- Drives the front feed dog of an overlock machine, with a stroke that the user can make longer or shorter than the rear dog's.
- Datum: centre of an eccentric disc, 13.96 mm in diameter, 0.8 mm throw. Positions are (forward, below).
- Feed bar: a hardened 4 mm pin at (0, 43.5).
- Drive: a hardened 4 mm pin that pushes fore and aft. It stands at (10.9, 42.1) for equal strokes, (9.3, 26.7) for the longest and (9.2, 51.3) for the shortest. These places hold with the eccentric at the top of its throw. In each turn the lever sinks 1.6 mm and the pin rises about 0.5 mm, so allow 2.5 mm beyond the upper end and 1 mm beyond the lower.
- The lever may tilt a few degrees. Play at either pin reaches the cloth.
- Loads on the feed bar's pin: 25 N along the feed, 90 N downward.
- Gap for the lever: 2.7 mm.
- Yearly need: 30,000. Oiled by hand.

The drive pin passes beside the feed bar's pin, so a straight lever cannot hold both. This one is a broad plate with the slot in front and the small eye behind it, 7 mm of metal between them.

The slot leans 6° from upright, which is the line from the pin's equal-stroke place to its longest-stroke place. The lever hangs nearly plumb over that range and tilts about 3° at the shortest stroke. Its end centres are 29 mm apart, enough for the travel and the working motion.

I stamp it from 2.5 mm DC01, case-harden it, and grind the eyes and the slot. The pins run in 4.03 mm.

The 90 N pull is carried beside the eccentric's eye by two walls of 4 × 2.5 mm: 90/20 = 4.5 MPa. The outline keeps at least 3.7 mm round every opening.

CAD program (OpenSCAD, mm):

```openscad
/* Front feed lever, drawn at its place in the machine: x runs to the rear, y up, and the eccentric's centre is at (85, 82.8).
   SLIDER is the drive pin's place for equal strokes. */

$fn = 96;

MAIN = [85, 82];
FINE = 0.03;
PLATE_T = 2.5;
FEED_THROW = 0.8;
CONTROL_THROW = 4;
FRONT_FEED_PIVOT = [138, 44];
FRONT_FEED_ARM = 180;
FRONT_FEED_NEUTRAL = 15;
FRONT_FEED_DROP = 43.5;
FEED_ARM_R = 48;
CONTROL_ARM_R = 24;
FEED_CAM_D = 14;
RATIO_PIVOT = [118, 44];
RATIO_L = 44;
RATIO_SLOT = 84;
eps = 0.01;

function polar(p, r, angle) = p + r * [cos(angle), sin(angle)];
function heading(a, b) = atan2(b[1] - a[1], b[0] - a[0]);
function unit(v) = v / norm(v);

FEED_CAM = polar(MAIN, FEED_THROW, 90);
turn = FRONT_FEED_NEUTRAL * CONTROL_THROW / CONTROL_ARM_R;
FRONT_FEED_FULCRUM = polar(FRONT_FEED_PIVOT, FEED_ARM_R, FRONT_FEED_ARM + turn);
FRONT_FEED_FOOT = polar(FEED_CAM, FRONT_FEED_DROP, -90);
RATIO_ANGLE = heading(RATIO_PIVOT, FRONT_FEED_FULCRUM);
SLIDER = polar(RATIO_PIVOT, RATIO_L, RATIO_ANGLE);

FEED_SLOT_W = 4 + FINE;  // eyes and slots that drive the dogs are ground, as the levers multiply their play
SLOT_RANGE = [-10.5, 18.5];  // ends of the slot's centre line, from the slider
// the third number rounds that corner
shape = [[96, 94, 10], [74, 94, 10], [74, 72, 10], [70.2, 64, 6], [66.5, 24.5, 5], [80, 24.5, 5], [91, 36, 6], [91, 66, 10], [96, 74, 10]];

function xy(p) = [p[0], p[1]];

// arc of radius r that rounds corner p between its neighbours a and b
function corner_arc(a, p, b, r) =
    let (
        u = unit(a - p),
        v = unit(b - p),
        half = acos(u * v) / 2,
        centre = p + unit(u + v) * r / sin(half),
        start = heading(centre, p + u * r / tan(half)),
        sweep = sign(cross(p - a, b - p)) * (180 - 2 * half),
        steps = ceil(abs(sweep) * $fn / 360)
    )
    [for (i = [0:steps]) polar(centre, r, start + sweep * i / steps)];

module rounded_polygon(corners) {
    n = len(corners);
    polygon([
        for (i = [0:n - 1])
            each corner_arc(xy(corners[(i + n - 1) % n]), xy(corners[i]), xy(corners[(i + 1) % n]), corners[i][2])
    ]);
}

module slot() {
    hull()
        for (end = SLOT_RANGE)
            translate(polar(SLIDER, end, RATIO_SLOT)) circle(d = FEED_SLOT_W);
}

difference() {
    linear_extrude(PLATE_T) rounded_polygon(shape);
    translate([0, 0, -eps]) linear_extrude(PLATE_T + 2 * eps) {
        translate(FEED_CAM) circle(d = FEED_CAM_D);
        translate(FRONT_FEED_FOOT) circle(d = 4 + FINE);
        slot();
    }
}
```
